On its right flank our mower carries a contact holder for the charging station. You're designing the block behind that holder. Coordinates: x forward from the axle, y to the right, z from the ground.

The holder is a rounded bar, 125 by 25, centred at x 214, z 159, with its back at y 139. From its back stand two 8 mm screw bosses at x 198 and 230 and a 4 mm post at x 214, all 11 long. Wires with push-on sleeves leave it at x 178 and 260 and enter the housing at x 228, y 110.

The block sits in an open bay of the housing, x 142 to 289, floor z 140.3. The bay's back is at y 96 up to x 195 and at y 110 from x 214. Tapping screws of 3.9 come up through the floor at x 170 and 258, y 130, and reach z 149. Round each, an 8 mm pad rises from the floor to z 141.3 and carries the block. Stay below z 180. The mower can push the face against a post with 95 N. Sun and rain; 60,000 a year.

If the block hung on its two screws alone, a 95 N push would lever on them. So it is a hollow box, 145 by 36 with round ends and 3 mm walls (2 mm behind the holder), whose open back edge follows the bay's stepped wall and bears on it.

The holder lies in a 1 mm recess that locates it. Two cups, 8.4 across and 11 deep, take its bosses, and screws from behind pull them home. The post has a 6 mm hole, and the wires pass through 11 mm holes that clear their sleeves.

The floor screws enter two bosses with pilots 9 deep, enough for the 7.7 that reaches them. The bosses are cored from the front so they don't sink.

ASA suits a visible part in the sun. The mould opens sideways, its parting follows the stepped back, and two slides form the upright pilot holes.

The model, in CadQuery:

```python
"""Charging block, drawn in its place on the mower. Here y runs to the left, so the right flank has negative y."""

import math
import cadquery as cq

WALL = 3
RIB_DRAFT = math.tan(math.radians(0.6))
PILOT = 3.1
CLEAR = 4.4
BOSS = 8
COVE = WALL / 2
GATE_LAND = 4
BLOCK_X, BLOCK_Z, BLOCK_L, BLOCK_H, BLOCK_FACE = 215.5, 159, 145, 36, 139
BLOCK_BAY_Z = BLOCK_Z - BLOCK_H / 2 - 0.7
BLOCK_SCREWS, BLOCK_BOSS = [(x, -130) for x in (170, 258)], 12      # from below
HOLDER_X, HOLDER_L, HOLDER_H, HOLDER_SCREWS, HOLDER_BOSS = 214, 125, 25, (198, 230), 11
FINGERS = (173, 255)
STRIP_OFFSET = 5


def rightward(height, x=0, z=BLOCK_Z):
    """A workplane in (x, z); heights run toward -y."""
    return cq.Workplane("XZ", origin=(x, -height, z))


def peg(x, z, h0, h1, d0, d1):
    """A round post or hole toward -y from h0 to h1, d0 across at h0 and d1 at h1."""
    return cq.Solid.makeCone(d0 / 2, d1 / 2, h1 - h0, cq.Vector(x, -h0, z), cq.Vector(0, -1, 0))


def bay_outline(grow):
    """The bay's outline, grown by grow; its arcs keep their centres."""
    shift = grow * math.tan(math.atan2(14, 19) / 2)
    x0, x1, y0 = 142 - grow, 289.5 + grow, -150 - grow
    points = [(x0, y0), (x1, y0), (x1, -110 + grow), (214 + shift, -110 + grow), (195 + shift, -96 + grow), (x0, -96 + grow)]
    return (
        cq.Sketch()
        .polygon(points + points[:1])
        .vertices(">>X[-2]").fillet(8 - grow).reset()
        .vertices("<<X[-2]").fillet(8 + grow).reset()
        .vertices("<X or >X").fillet(3 + grow).reset()
    )


def block_bay():
    low = bay_outline(-RIB_DRAFT * (BLOCK_Z - BLOCK_BAY_Z))
    high = bay_outline(RIB_DRAFT * (190 - BLOCK_Z))
    return (
        cq.Workplane("XY", origin=(0, 0, BLOCK_BAY_Z))
        .placeSketch(low, high.moved(cq.Location((0, 0, 190 - BLOCK_BAY_Z))))
        .loft(ruled=True)
        .faces("<Z").edges().fillet(COVE)
    )


def block_body(t):
    return (
        rightward(90 - t, BLOCK_X)
        .slot2D(BLOCK_L + 2 * (0.3 - t), BLOCK_H + 2 * (0.3 - t))
        .workplane(offset=BLOCK_FACE + 1 - 90)
        .slot2D(BLOCK_L - 2 * (0.5 + t), BLOCK_H - 2 * (0.5 + t))
        .loft(ruled=True)
        .faces("<Y").edges().fillet(4 - t)
    )


def block_cup(x, t):
    return peg(x, BLOCK_Z, BLOCK_FACE - HOLDER_BOSS - t, BLOCK_FACE, BOSS + 0.4 + 2 * t, BOSS + 0.7 + 2 * t)


def screw_boss(x, y):
    low = cq.Sketch().rect(7.2, BLOCK_BOSS).vertices().fillet(2).reset()
    high = cq.Sketch().rect(7.2 + 0.3, BLOCK_BOSS + 0.3).vertices().fillet(2.15).reset()
    start = -y - 3.8
    return (
        rightward(start, x, BLOCK_BAY_Z + BLOCK_BOSS / 2)
        .placeSketch(low, high.moved(cq.Location((0, 0, BLOCK_FACE - start))))
        .loft(ruled=True)
    )


# the hollow behind the face, less the screws' cups and bosses
hollow = block_body(WALL)
for x in HOLDER_SCREWS:
    hollow = hollow.cut(block_cup(x, WALL))
for x, y in BLOCK_SCREWS:
    hollow = hollow.cut(screw_boss(x, y))

holder_seat = rightward(BLOCK_FACE, HOLDER_X).slot2D(HOLDER_L + 0.6, HOLDER_H + 0.6).extrude(11)
block = block_body(0).cut(holder_seat).cut(hollow).intersect(block_bay())

# the holder's screws
for x in HOLDER_SCREWS:
    block = (
        block
        .cut(block_cup(x, 0))
        .cut(peg(x, BLOCK_Z, BLOCK_FACE - 1, BLOCK_FACE, BOSS + 0.4, BOSS + 2))
        .cut(rightward(BLOCK_FACE - HOLDER_BOSS - 3, x).circle(CLEAR / 2).extrude(4))
    )

# the block's screws: cored holes that narrow from their mouths
depth = BLOCK_BOSS - 2
for x, y in BLOCK_SCREWS:
    bore = cq.Solid.makeCone(
        (PILOT + RIB_DRAFT * depth) / 2, (PILOT - RIB_DRAFT * depth) / 2, depth, cq.Vector(x, y, BLOCK_BAY_Z), cq.Vector(0, 0, 1)
    )
    # Behind the holder, the cores thin the screws' bosses.
    core = peg(x, BLOCK_Z - HOLDER_H / 2 + 2.2, 4 - y, BLOCK_FACE + 1, 3.2, 3.4)
    block = block.cut(bore).cut(core)

# the gate's recess and the fingers' holes
block = block.cut(rightward(BLOCK_FACE - 4, HOLDER_X).circle((GATE_LAND + 2) / 2).extrude(5))
for x in FINGERS:
    block = block.cut(rightward(BLOCK_FACE - 4, x + STRIP_OFFSET).circle(11 / 2).extrude(5))

result = block
```
